One fixed wiper picks up the signal from whichever of six contact buttons stands at the reading position. The head works in vacuum; 300 wipers a year. Datum: underside of the insulator that holds the wiper, on the axis of its 2 mm stud; x toward the reading position.

- Clamped on the stud by a 5 mm washer and an M2 nut.
- Button at the reading position: 7.5 mm wide, centre at x = 14, top 5.5 mm below the datum. Buttons arrive and leave along x, from either side, on a 21 mm radius, 60 degrees apart.
- Contact force 0.1 to 1 N; only one button touched.
- A signal wire is soldered on beside the stud, at a place that does not flex. A cover wall stands 11 mm away on that side.
- Dry; 130 °C bake.

Because buttons come from both sides, the strip needs a ramp each way. From the stud it runs flat for about 4.3 mm, drops at 27 degrees to the buttons' height, has a contact length of about 1.8 mm, and rises again in a 13 mm tail at 13 degrees. A button arriving from either end meets a shallow slope and lifts the strip instead of catching it.

It is cut from 0.15 mm hard-rolled 301 and gilded for a low-resistance dry contact. The 3 mm width stays clear of the neighbouring buttons. I give the fitted shape; the strip is formed lower so that it presses with about 0.3 N, which a test must confirm.

The eye is 8 mm wide with a 2.2 mm hole. A tag, 9 mm long and square to the strip, takes the solder joint. It lies outside the bending length and ends 2 mm from the cover wall.

The model, in CadQuery:

```python
"""Wiper, as fitted.

z = 0 is the underside of the eye. The datum, the insulator's underside, lies on
the eye's upper face at z = 0.15, so the button's top is at z = -5.35.
"""

from math import cos, radians, sin
import cadquery as cq

GEAR_T = 6
BASE_T = 7
THRUST_T = 1
WHEEL_Z = BASE_T + THRUST_T
RETAINER_T = 2.5
INSULATOR_T = 2
BUTTON_H = 2.5
STUD_HOLE = 2.2
RETAINER_Z = WHEEL_Z + GEAR_T
BUTTON_TOP = RETAINER_Z + RETAINER_T + INSULATOR_T + BUTTON_H
BRIDGE_Z = 28.5
WIPER_T = 0.15
LEAF_BEND_R = 0.6
WIPER_DROP = BRIDGE_Z - INSULATOR_T - WIPER_T - BUTTON_TOP
WIPER_LEGS = [(4.5, 0), (WIPER_DROP / sin(radians(27)), -27), (2, 0), (13, 13)]  # a shallow ramp for each way of turning
WIPER_EYE_D, WIPER_W, TAG_L = 8, 3, 9  # the solder tag does not flex


def corners(legs, z=0):
    points = [(0, z)]
    for length, slope in legs:
        x, z = points[-1]
        points.append((x + length * cos(radians(slope)), z + length * sin(radians(slope))))
    return points


def leaf(legs, width, t):
    """A bent strip that starts along +x, its underside on z = 0."""
    points = [cq.Vector(x, 0, z) for x, z in corners(legs, t / 2)]
    path = cq.Wire.makePolygon(points).fillet(LEAF_BEND_R + t / 2)
    return cq.Workplane("YZ").center(0, t / 2).rect(width, t).sweep(path)


wiper = (
    cq.Workplane("XY")
    .circle(WIPER_EYE_D / 2)
    .extrude(WIPER_T)
    .union(leaf(WIPER_LEGS, WIPER_W, WIPER_T))
    .union(cq.Workplane("XY").box(WIPER_W, TAG_L, WIPER_T, centered=(True, False, False)))
    .cut(cq.Workplane("XY").circle(STUD_HOLE / 2).extrude(WIPER_T))
)

result = wiper
```
